On a window cleaning robot's right track gearbox, this part keeps in the grease and supports or retains what ends there. From the drive axle's centre (forward, up) and outward from the frame's face, in mm: the output gear, 28.9 across, ends 6.7 out and must not creep off its axle; the worm wheel, 29 across at (17.3, 7.3), lies 11.7 to 16.7 out, and its 3 mm pin, ending 19.5 out, needs a far support for 30 N; the worm's 7 mm bearing, 3 long at (5.8, 24.8), has its top 17.7 out and lifts with 3 N. Frame bosses 5.8 across, 20.1 high, take 2.9 mm screws at (-2, 22.5) and (-17, 7). A motor wall closes the front at 32.4 and the robot's floor the underside at -9, with a trough of 15.3 mm radius round the axle's centre for the output gear; there is room to 24.9 out and 40 up, but only 32.8 up behind -4, where the housing's deck lies above. 100,000 a year.

The cover is also a bearing support, so it needs a stiff material: glass-filled nylon, moulded as a shell with 1.8 mm walls. It stays open toward the motor wall and the floor, which shield it there, and ends 1.8 mm above the floor.

Collars 1.5 mm high fit over the two frame bosses with 0.2 mm of play. They locate the cover, so its pin seat lines up with the frame.
- A boss with a 3.1 mm bore takes the end of the wheel's pin and stops 0.3 mm short of the wheel.
- A small rib ends 0.05 mm above the worm's bearing and keeps it down.
- A long boss stands 0.25 mm off the output gear and holds it on its axle. It has to pass the worm wheel, whose teeth come within 4.3 mm of the drive axle's centre, so it is only 7.8 mm across at its tip. It is cored to keep the wall thin.

Outside, the cover is 21.9 mm deep, and its rear corners are rounded by 8 mm.

The part in build123d (millimetres):

```python
"""Right gear cover. x runs forward, y up and z outward; the constants' names call these Y, Z and X.
The drive axle's centre lies at x = -28, y = 19, and the frame's face at z = 76.3."""

import functools
import math
from build123d import *

DRAFT = 1
FINE_DRAFT = 0.6
WALL = 2.5
CLEAR = 3.3
BOSS = 6.2
FLOOR_Z, FLOOR_T = 7, 3
FLOOR_TOP = FLOOR_Z + FLOOR_T
AXLE_Y = 28
AXLE_Z = 19
AXLE_D = 5
MODULE_Z = FLOOR_TOP + 1.8
FRAME_X = 73.8
FRAME_FACE = FRAME_X + WALL
SPUR_M = 0.8
PINION_TEETH = 12
GEAR_TEETH = 35
GEAR_X = 77.2
GEAR_W = 5.8
WORM_M, WHEEL_TEETH, WHEEL_W, WORM_PD, WORM_X = 0.5, 56, 5, 7, 90.5
WORM_L = 10
WORM_TAIL = 5
WORM_BEARING = (3, 7, 3)  # ball bearing 683; it carries the worm's far end, and its thrust both ways
GEAR_ANGLE = 90 * PINION_TEETH / (PINION_TEETH + GEAR_TEETH)
PIN_D = 3
SPUR_CENTRES = SPUR_M * (PINION_TEETH + GEAR_TEETH) / 2
WHEEL_Y = -AXLE_Y + SPUR_CENTRES * math.cos(math.radians(GEAR_ANGLE))
WHEEL_Z = AXLE_Z + SPUR_CENTRES * math.sin(math.radians(GEAR_ANGLE))
WORM_Z = WHEEL_Z + (WORM_M * WHEEL_TEETH + WORM_PD) / 2
MOTOR_Y = 7
MOTOR_WALL = 2.5
CASE_X, CASE_TOP, CASE_T = 96.4, 57.5, 1.8
CASE_OUTLINE = [(-14, CASE_TOP), (-28, 52), (-51, 28.5), (-51, MODULE_Z)]  # forward, up
CASE_SCREWS = [(-30, 41.5), (-45, 26)]  # forward, up; a straight driver passes between the frame's bosses to the lower of the motor's two screws


def level(z):
    return Plane.XY.offset(z)


def lean(height, degrees=DRAFT):
    return height * math.tan(math.radians(degrees))


def drafted(amount, degrees=DRAFT, mode=Mode.ADD):
    """Extrudes the pending sketch up or down; its sides lean in by the draft."""
    solids = []
    for prism in extrude(amount=amount, dir=(0, 0, 1), mode=Mode.PRIVATE).solids():
        ends = prism.faces().filter_by(Plane.XY).sort_by(Axis.Z)
        root = Plane(ends[0 if amount > 0 else -1].center(), z_dir=(0, 0, math.copysign(1, amount)))
        solids.append(prism.draft([f for f in prism.faces() if f not in ends], root, degrees))
    return add(solids, mode=mode)


def pins(places, d, root, tip, degrees=FINE_DRAFT, mode=Mode.ADD):
    """Round bosses, d across at the tip and wider toward the root."""
    radii = (d / 2 + lean(abs(tip - root), degrees), d / 2)[::1 if tip > root else -1]
    with Locations(*[(x, y, (root + tip) / 2) for x, y in places]):
        return Cone(*radii, abs(tip - root), mode=mode) if degrees else Cylinder(d / 2, abs(tip - root), mode=mode)


def bores(places, d, mouth, floor, degrees=0):
    """Cored holes, d across at the floor."""
    pins(places, d, mouth, floor, degrees, Mode.SUBTRACT)


def seats(places, d, mouth, floor, lead_in=0.4):
    """Straight bores with a chamfered mouth."""
    bores(places, d, mouth, floor)
    bores(places, d, mouth, mouth + math.copysign(lead_in, floor - mouth), 45)


def ribs(places, size, root, tip, degrees=FINE_DRAFT, mode=Mode.ADD):
    """Ribs or pockets, of that size at the root."""
    with BuildSketch(level(root), mode=Mode.PRIVATE) as plan:
        with Locations(*places):
            Rectangle(*size)
    add(plan.sketch.faces())
    return drafted(tip - root, degrees, mode)


WALL_BACK = MOTOR_Y - MOTOR_WALL
CASE_FACE = CASE_X + CASE_T
BEARING_AT = (WHEEL_Y - WORM_L / 2 - WORM_TAIL - WORM_BEARING[2] / 2, WORM_Z)


def case_outline(inset):
    """The gear cover's plan, open toward the motor wall and the floor."""
    end, low = WALL_BACK - 0.3 + 2 * inset, MODULE_Z - 2 * inset
    with BuildSketch(level(FRAME_FACE), mode=Mode.PRIVATE) as plan:
        Polygon((end, low), (end, CASE_TOP), *CASE_OUTLINE[:-1], (CASE_OUTLINE[-1][0], low), align=None)
        if inset:
            offset(amount=-inset, kind=Kind.INTERSECTION)
        fillet(plan.vertices().filter_by(lambda v: v.X < -10 and v.Y > AXLE_Z), 8 - inset)
    return plan.sketch


@functools.cache
def make_right_gear_cover():
    boss_end, gear_stop = WORM_X + WHEEL_W / 2 + 0.3, GEAR_X + GEAR_W + 0.25
    with BuildPart() as cover:
        add(case_outline(0).faces())
        drafted(CASE_FACE - FRAME_FACE, FINE_DRAFT)
        add(case_outline(CASE_T).faces())
        drafted(CASE_X - FRAME_FACE, FINE_DRAFT, Mode.SUBTRACT)
        pins([(WHEEL_Y, WHEEL_Z)], PIN_D + 3.4, CASE_X, boss_end)
        seats([(WHEEL_Y, WHEEL_Z)], PIN_D + 0.1, boss_end, CASE_X)
        ribs([BEARING_AT], (WORM_BEARING[2] - 1, WORM_BEARING[1] - 2), CASE_X, WORM_X + WORM_BEARING[1] / 2 + 0.05)  # holds the worm's bearing down
        pins([(-AXLE_Y, AXLE_Z)], AXLE_D + 2.8, CASE_X, gear_stop)  # keeps the output gear on its axle
        bores([(-AXLE_Y, AXLE_Z)], AXLE_D + 0.4, gear_stop, CASE_X, FINE_DRAFT)
        pins(CASE_SCREWS, BOSS + 2.6, CASE_X, CASE_X - 1.5, 0)  # collars that locate it on the frame's bosses
        seats(CASE_SCREWS, BOSS - 0.2, CASE_X - 1.5, CASE_X)
        bores(CASE_SCREWS, CLEAR, CASE_X, CASE_FACE)
    return cover.part


result = make_right_gear_cover()
```
